We need the lower body cover for the charging end of a warehouse robot, 200 a year, in white.

- Shape: flush with the side covers, which follow a 950 x 670 mm outline with 130 mm corner radii and meet this cover 335 mm from the robot's middle. It runs from 33 to 220 mm above the floor. At the top it slopes in to a ledge plate whose edge is 20 mm inside the outline.
- Behind its lower 45 mm stand steel bars, from 125 mm either side of centre outward and round the corners. Between them the edge of the robot's 6 mm steel floor meets the wall, at 33 to 39 mm height. Bars and floor take any collision. The bars have M5 threads at 68 mm height: two on the end face, 195 mm either side of centre, and one on each corner, 5° round from the side.
- A rubber safety edge goes on outside at 45.5 mm height, with M4 screws from inside at 0 and ±190 mm. Its 10 mm socket is 95 mm right of centre, seen from outside.
- A 170 x 64 mm charging plate shows through, centred 162 mm high.
- A magnetic sensor looks through the wall at 100 mm height.
- Higher up, a separate 3 mm ABS tongue, bonded in at each side edge, keeps it flush: it reaches behind the side cover and is held by that cover's upper M5 screw, at 188 mm height.

The steel behind it takes the knocks, so the cover only has to keep its shape and look right. I form it from ABS with a 3 mm wall, over a raised tool, then trim, drill and paint it. For 200 a year, one forming tool is enough for a piece 670 mm wide. The magnetic sensor sees through plastic.

The big corners help the forming. As the cover comes off the tool, away from the robot's middle, only the last 9.5 mm of each side wall is parallel with the draw.

The wall stands upright to 205 mm, then slopes in by 15 mm to a blunt rim, 3.8 mm wide, that stops 1.2 mm short of the ledge. The four M5 holes are 6.6 mm wide. That takes up the scatter of the welded bars and the ABS's growth, about 0.3 mm at 195 mm for 20 K. The charging window has 0.5 mm of play all round, and a 12 mm hole clears the safety edge's socket.

The part in CadQuery (millimetres):

```python
"""Front cover."""

import math
import cadquery as cq

SIDES = (-1, 1)
CLEAR = {3: 3.4, 4: 4.5, 5: 5.5, 6: 6.6, 8: 9, 10: 11}  # clearance holes, ISO 273
LENGTH, WIDTH, CORNER = 950, 670, 130
WALL, RIM_LAND = 3, 3.8  # formed covers
COVER_R = 5
SEAM_X, SEAM_GAP = 335, 1
GROUND = 33
SHOULDER_CHAMFER = 15
LEDGE_Z = 220
BUMPER_H = 25
BUMPER_Z = GROUND + BUMPER_H / 2
END_EDGE_SCREWS = (-190, 0, 190)
END_LEAD_AT = 95
LEAD_HOLE = 12
COVER_LOW_Z = 68
COVER_HOLE = 6.6  # M5, with room for the welded frame's scatter and the covers' growth
COVER_END_Y = 195
CORNER_SCREW_ANGLE = 5
CHARGE_Z = 162
CHARGE_W = 170
CHARGE_H = 64


def plan(inset, bottom, top):
    """The body's outline, set in by so much, as a block between two heights."""
    return (
        cq.Workplane("XY", origin=(0, 0, bottom))
        .rect(LENGTH - 2 * inset, WIDTH - 2 * inset)
        .extrude(top - bottom)
        .edges("|Z")
        .fillet(CORNER - inset)
    )


def hull(inset, bottom, top, over):
    """A solid of the body's outline with a chamfer above; with an inset, the room inside that wall, open at both ends."""
    past = 1 if inset else 0
    grow = past + inset * math.tan(math.pi / 8)
    return (
        plan(inset, bottom - past, top + past)
        .faces(">Z")
        .edges()
        .chamfer(over + grow)
        .edges()
        .filter(lambda e: e.BoundingBox().zlen < 0.1 and bottom + 1 < e.Center().z < top - 1)
        .fillet(COVER_R - inset)
    )


def cover_ring(bottom, top, over):
    """The wall of the covers all round, its sloping rim trimmed blunt."""
    return (
        hull(0, bottom, top, over)
        .cut(hull(WALL, bottom, top, over))
        .cut(plan(over + RIM_LAND, top - 2, top + 2))
    )


LOWER = (GROUND, LEDGE_Z, SHOULDER_CHAMFER)
END_FACE = cq.Plane(origin=(-LENGTH / 2, 0, 0), xDir=(0, -1, 0), normal=(-1, 0, 0))  # its y is the height
END_COVER_HOLES = {
    COVER_HOLE: [(s * COVER_END_Y, COVER_LOW_Z) for s in SIDES],
    CLEAR[4]: [(y, BUMPER_Z) for y in END_EDGE_SCREWS],
    LEAD_HOLE: [(END_LEAD_AT, BUMPER_Z)],
}


def keep_end(part):
    """Trims the part to what lies beyond the seams."""
    beyond = (
        cq.Workplane("XY")
        .box(LENGTH, 2 * WIDTH, 2 * LEDGE_Z, centered=(False, True, False))
        .translate((-SEAM_X - SEAM_GAP / 2 - LENGTH, 0, 0))
    )
    return part.intersect(beyond)


def corner_screw(s):
    """The hole for the screw in one rounded corner, square to the wall."""
    angle = math.radians(CORNER_SCREW_ANGLE)
    way = cq.Vector(-math.sin(angle), s * math.cos(angle), 0)
    centre = cq.Vector(CORNER - LENGTH / 2, s * (WIDTH / 2 - CORNER), COVER_LOW_Z)
    place = cq.Plane(origin=centre + way * CORNER, xDir=(0, 0, 1), normal=way)
    return cq.Workplane(place).circle(COVER_HOLE / 2).extrude(-2 * WALL)


def make_rear_cover():
    cover = keep_end(cover_ring(*LOWER))
    for d, points in END_COVER_HOLES.items():
        cover = cover.cut(cq.Workplane(END_FACE).pushPoints(points).circle(d / 2).extrude(-WALL))
    for s in SIDES:
        cover = cover.cut(corner_screw(s))
    return cover


charge_window = (
    cq.Workplane(END_FACE)
    .center(0, CHARGE_Z)
    .rect(CHARGE_W + 1, CHARGE_H + 1)
    .extrude(-WALL)
    .edges("|X")
    .fillet(3.5)
)

result = make_rear_cover().cut(charge_window)
```
